Job: hold a lower corner of the robot's plastic front panel to the frame's side plate. Two per robot, 24 a year.

Take x inward from the side plate's inner face, z outward from the panel's inner face, and y along the plate. The side plate has two 5.5 mm holes at y ±7, z −6.35, for M5 screws that come from outside and reach 9.7 mm past its inner face. The panel's M5 screw stands at x 32, y 0, square to the panel, and reaches about 11 mm behind it. The panel must lie flat on your part.

Allow a knock of 100 N along the panel screw. The place is flooded with fresh or sea water, and the panel comes off for service.

A short block does this: one end against the plate, one face against the panel. I saw it from 25.4 × 12.7 mm flat bar in 6061-T6, so four faces come finished and only the ends are cut. It is drilled and tapped in a jig, then anodised with the threads masked.

The length is 42 mm, which leaves 10 mm of metal beyond the panel screw's axis. That hole is tapped M5 right through, giving the screw full thread over its 11 mm. The end has two M5 threads 12 mm deep, more than the 9.7 mm the screws reach. Two screws stop the cleat turning.

A 100 N knock bends it with 100 × 32 = 3.2 N·m. Over a section modulus of about 670 mm³ that is 5 MPa, so the bar's size follows from room for the threads, not from strength.

CAD program (build123d, mm):

```python
"""Cheek cleat."""

from collections import namedtuple
from build123d import *

SIDES = (1, -1)
PITCH = {3: 0.5, 4: 0.7, 5: 0.8, 6: 1, 8: 1.25, 10: 1.5, 12: 1.75, 16: 1.5, 30: 0.75, 32: 1.5, 56: 0.75}
FRAME_X = 246  # inner faces of the side plates
CLEAT_W = 25.4
BAR_T = 12.7
CLEAT_END = 7
CHEEK_SCREW = (214, 314)
DOWN = Vector(0, 0, -1)
Bore = namedtuple("Bore", "at along d depth kind")


def outline(corners):
    """A face through corners (x, y) or (x, y, radius)."""
    with BuildSketch() as face:
        with BuildLine():
            Polyline(*[c[:2] for c in corners], close=True)
        make_face()
        for c in corners:
            if len(c) > 2:
                fillet(face.vertices().sort_by_distance((c[0], c[1], 0))[0], c[2])
    return face.sketch


def bores(points, along, d, depth, kind="through"):
    """kind: through, blind, flat (a counterbore), ream, tap (through) or thread (blind)."""
    return [Bore(Vector(p), Vector(along).normalized(), d, depth, kind) for p in points]


def seat(at, normal):
    return Plane(Vector(at), z_dir=Vector(normal)).location


def drill(holes):
    """Cuts holes into the open part; threads are plain, and blind ones end in their tap drill."""
    for d, depth, kind in dict.fromkeys(h[2:] for h in holes):
        core, deep = (d - PITCH[d], depth + 2 * PITCH[d]) if kind == "thread" else (d, depth)
        start = -2 if kind == "through" else -0.5 if kind in ("tap", "ream") else 0
        tip = 0.3 * core * (kind in ("thread", "blind"))
        shape = [(0, start), (d / 2, start), (d / 2, depth - start)] + [(core / 2, depth), (core / 2, deep)] * (kind == "thread") + [(0, deep + tip - start)]
        tool = Solid.revolve((Plane.XZ * outline(shape)).face(), 360, Axis.Z)
        add([seat(h.at, h.along) * tool for h in holes if h[2:] == (d, depth, kind)], mode=Mode.SUBTRACT)


def spot(frame, x=0, y=0, z=0):
    return (frame * Pos(x, y, z)).position


def aim(frame, x=0, y=0, z=0):
    return (spot(frame, x, y, z) - frame.position).normalized()


def into(frames, d, depth, kind="through"):
    """Holes along -Z of each frame."""
    return [Bore(f.position, aim(f, z=-1), d, depth, kind) for f in frames]


def bar_ends(x, way, half):
    return [seat((x, k * half, -BAR_T / 2), (way, 0, 0)) for k in SIDES]


CLEAT_ENDS = bar_ends(0, -1, CLEAT_END)
CHEEK_CLEAT_L = FRAME_X - CHEEK_SCREW[0] + 10


def cleat_holes(length):
    return into(CLEAT_ENDS, 5, 12, "thread") + bores([(length - 10, 0, 0)], DOWN, 5, BAR_T, "tap")


length = CHEEK_CLEAT_L

with BuildPart() as bar:
    Box(length, CLEAT_W, BAR_T, align=(Align.MIN, Align.CENTER, Align.MAX))
    drill(cleat_holes(length))

result = bar.part
```
